This is the turning burr of a hand coffee grinder, working inside a fixed ring whose lower face is the datum. The ring is 18 mm high, its toothed bore narrows upward from 27.5 mm at the datum to 26 at 2.5 mm and 24 at 7 mm, then opens out, and the burr is set between contact and 3 mm lower; it slides on a 6.95 mm shaft journal that ends 11 mm above the datum, is turned from below by a hexagon 11.8 mm across flats and 8 mm high on a flange 19 mm across and 3.5 mm thick, and is pressed down with 9 to 13 N by a spring of 9.9 mm inside diameter, whose seat is 25.7 mm up. It must crack whole beans, stay centred to about 0.1 mm on its journal and survive 4 N·m; 40,000 a year are washed by hand, and the maker can't fire ceramics and uses only straight-opening moulds.

Hard teeth in this quantity suggest moulding: stainless 420 powder, sintered and hardened to 52 HRC. Five spiral flutes draw the beans down and crack them. Below them, 30 fine teeth run unbroken to the 27.5 mm base. Over the last 2.5 mm their grooves fade to 0.15 mm, so the gap decides the grind. None of the teeth overhang, so the mould pulls straight.

Centring depends on the length of the bore. The toothed body is 16 mm high, and the journal reaches only a few millimetres into it. A sleeve 8 mm long on top brings the guided length to about 11 mm at a medium grind. With the bore ground to 7 mm, the play at the exit is 0.05 × 17 / 11.3 = 0.08 mm. The sleeve is 9.5 mm across, so it also centres the spring.

A 12 mm hexagon socket takes the drive, above a recess 2 mm deep for the flange. Both core out the thick middle.

CAD program (FreeCAD, mm):

```python
"""Cone burr, upright, with its base at z = 0: level with the ring's lower face at contact, 1.25 mm under it at a medium grind."""

import FreeCAD as App
import Part
from FreeCAD import Vector
from math import cos, radians, sin, tan

exit_r, exit_groove, finish_h = 13.75, 0.15, 2.5  # the burrs meet here, after a band of shallow teeth that lie nearly parallel
cone_h, cone_teeth_h, cone_top_r = 16, 8, 9.7
guide_d, guide_h = 9.5, 8  # a sleeve on the cone lengthens its bore and centres the spring
tooth_face, tooth_land = 0.3, 0.1  # shares of a tooth's pitch: its steep face, and the land on crest and root
cone_fine = 30, (0, exit_r - exit_groove, exit_r, 0), (finish_h, 12.65, 12.9, -3), (cone_teeth_h, 10.4, 11.1, -9)
cone_flutes = 5, (0, 14.5, 20, 0), (10, 8, 13.5, -17), (cone_h, 5.7, 10, -23)
driver_d, driver_flange, driver_sunk, driver_af, driver_corner, driver_h = 19, 3.5, 2, 12, 1.5, 11.5
driver_top = driver_sunk + driver_h - driver_flange  # over the cone's base
socket_top = driver_top + 0.3
bore_d = 7
lead_in = 0.4
edge_r = 0.5
draft = 0.6
lean = tan(radians(draft))
axis = Vector(0, 0, 1)


def toothed(count, *levels):
    """Saw teeth round the axis, steep on one side; each crest and groove runs unbroken from level to level."""
    step = 360 / count
    sections = []
    for z, inner, outer, twist in levels:
        corners = (inner, 0), (outer, tooth_face), (outer, tooth_face + tooth_land), (inner, 1 - tooth_land), (inner, 1)
        points = [Vector(0, 0, z)]
        for r, share in corners:
            angle = radians(twist + share * step)
            points.append(Vector(r * cos(angle), r * sin(angle), z))
        sections.append(Part.Wire([Part.makeLine(a, b) for a, b in zip(points, points[1:] + points[:1])]))
    tooth = Part.makeLoft(sections, True, True)
    skin = [f for f in tooth.Faces if all(Vector(e.CenterOfMass.x, e.CenterOfMass.y, 0).Length > 1 for e in f.Edges)]  # all but the sides, which meet on the axis
    shell = Part.makeCompound([f.rotated(Vector(0, 0, 0), axis, k * step) for k in range(count) for f in skin])
    shell.sewShape()
    return Part.makeSolid(shell.Shells[0]).removeSplitter()


def drive_key(af, height):
    """The drafted hexagon by which the driver turns the cone."""
    hexagons = []
    for z in (0, height):
        corner_r = driver_corner + (af - driver_af) / 2 - lean * z
        reach = (af / 2 - lean * z - corner_r) / cos(radians(30))  # from the axis to the centre of a corner
        arcs = [
            Part.makeCircle(corner_r, Vector(reach * cos(radians(a)), reach * sin(radians(a)), z), axis, a - 30, a + 30)
            for a in range(0, 360, 60)
        ]
        edges = []
        for arc, following in zip(arcs, arcs[1:] + arcs[:1]):
            edges += [arc, Part.makeLine(arc.Vertexes[-1].Point, following.Vertexes[0].Point)]
        hexagons.append(Part.Wire(edges))
    return Part.makeLoft(hexagons, True, True)


fine, flutes, socket = toothed(*cone_fine), toothed(*cone_flutes), drive_key(driver_af, socket_top - driver_sunk)
core = Part.makeCone(cone_fine[-1][1] - 0.1, cone_top_r, cone_h - cone_teeth_h, Vector(0, 0, cone_teeth_h))
core = core.rotated(Vector(0, 0, 0), axis, -20)  # its seam falls in a flute
guide = Part.makeCone(guide_d / 2, guide_d / 2 - lean * guide_h, guide_h, Vector(0, 0, cone_h))
recess = Part.makeCylinder(driver_d / 2 + edge_r, driver_sunk)
recess = recess.makeFillet(edge_r, [e for e in recess.Edges if e.BoundBox.ZMin > driver_sunk / 2])
bore = Part.makeCylinder(bore_d / 2, cone_h + guide_h)
sink_r = bore_d / 2 + lead_in
countersink = Part.makeCone(0, sink_r, sink_r, Vector(0, 0, cone_h + guide_h - sink_r))

cone = fine.rotated(Vector(0, 0, 0), axis, -(tooth_face + tooth_land) * 360 / cone_fine[0])
cone = cone.fuse(core).removeSplitter()
cone = cone.common(flutes)
cone = cone.fuse(guide).removeSplitter()
cone = cone.cut(recess)
cone = cone.cut(socket.translated(Vector(0, 0, driver_sunk)))
cone = cone.cut(bore).cut(countersink).removeSplitter()

result = cone
Part.show(result)
```
